- The plate carries four track rollers that guide a sliding head on a column, and joins them to the head's two brackets.
- Datum: the head's underside, on its middle line; x across, z up.
- Rollers: M8 screws at x = ±58.65, z = -109.5 and 115.5. Each screw reaches 8.5 mm past its bush.
- Brackets: 10 mm thick, centred at x = ±85, with M5 threads at z = 40 and 118. They back the plate from z = 9.5 up.
- A fixed stop, 40 mm wide and 36 mm high with a 4 mm buffer below, stands through the plate. The head travels 175 mm; at its lower end the stop's top is at z = 110.
- Below z = 9.5 the plate passes a slot 145 x 13 mm in the head's floor.
- Load: 320 N square to the plate at each roller level.
- Indoors, 300 a year.

This is a flat part with a large window, so I cut it from 10 mm 6061-T6 plate, drill and tap it in a jig, and anodise it.

The window must be 175 + 36 + 4 = 215 mm high, from z = -105 to 110. Its 50 mm width leaves the stop clear of the 4.5 mm corner radii. The lower part is 142 mm wide to pass the floor's slot; above, the plate widens to 186 mm to reach the brackets.

The lower rollers push on a tail, about 120 mm below the place where it starts to widen toward the brackets. There the section is (142 - 50) x 10 mm, so the stress is 320 x 120 / 1,533 = 25 MPa. Stiffness decides the thickness: the tail bends about 0.3 mm under the full load, and 6 mm plate would bend 4.6 times as far and tilt the head. The 10 mm also gives the M8 screws their 8.5 mm of thread.

The model, in FreeCAD:

```python
"""Carriage plate, drawn lying flat: its x and y are the brief's x and z, from the same datum. The rollers' bushes and the brackets sit on its upper face, z = 10."""

import FreeCAD as App
import Part
from FreeCAD import Vector

LIFT_DOWN, LIFT_UP = 155, 20
ROD_X = 38
ROLLER_REACH = 20.65
ROLLER_X, ROLLER_Z = ROD_X + ROLLER_REACH, (-110, 115)
BUSH_OFFSET = 0.5
CARRIAGE_T = 10
CARRIAGE_W = 180
CARRIAGE_TAIL_W = 142
CARRIAGE_Z = (-128, 136)
STOP_H = 36
BUFFER_H = 4
SLOT_W, SLOT_TOP = 50, 110  # the carriage's window
SLOT_LOW = SLOT_TOP - LIFT_DOWN - LIFT_UP - STOP_H - BUFFER_H
SHEET = 1.5
DECK_T = 8
DECK = SHEET + DECK_T
BRACKET_X = 85
BRACKET_BACK_Z = (40, 118)
CLEAR = {3: 3.4, 4: 4.5, 5: 5.5, 6: 6.6, 8: 9}


def through_hole(x, y, d):
    """A cutter of diameter d through the plate's full thickness."""
    return Part.makeCylinder(d / 2, CARRIAGE_T + 2, Vector(x, y, -1))


def round_corners(solid, radius):
    """Rounds the upright edges of a flat solid."""
    return solid.makeFillet(radius, [e for e in solid.Edges if e.BoundBox.ZLength > 1])


ROLLERS = [(s * ROLLER_X, z) for z in ROLLER_Z for s in (-1, 1)]


def carriage_holes():
    # the rollers' M8 threads are drawn at their nominal diameter
    return ([through_hole(x, z + BUSH_OFFSET, 8) for x, z in ROLLERS]
            + [through_hole(s * BRACKET_X, z, CLEAR[5]) for s in (-1, 1) for z in BRACKET_BACK_Z])


def carriage_blank():
    wide, tail, (low, top) = CARRIAGE_W / 2 + 3, CARRIAGE_TAIL_W / 2, CARRIAGE_Z
    points = [(-tail, low), (tail, low), (tail, DECK), (wide, DECK + 20), (wide, top), (-wide, top), (-wide, DECK + 20), (-tail, DECK)]
    outline = Part.makePolygon([Vector(x, y, 0) for x, y in points + points[:1]])
    blank = round_corners(Part.Face(outline).extrude(Vector(0, 0, CARRIAGE_T)), 10)
    # its ends meet the stop block and the buffer
    slot = Part.makeBox(SLOT_W, SLOT_TOP - SLOT_LOW, CARRIAGE_T + 2, Vector(-SLOT_W / 2, SLOT_LOW, -1))
    return blank.cut(round_corners(slot, 4.5))


plate = carriage_blank()
for hole in carriage_holes():
    plate = plate.cut(hole)

result = plate
Part.show(result)
```
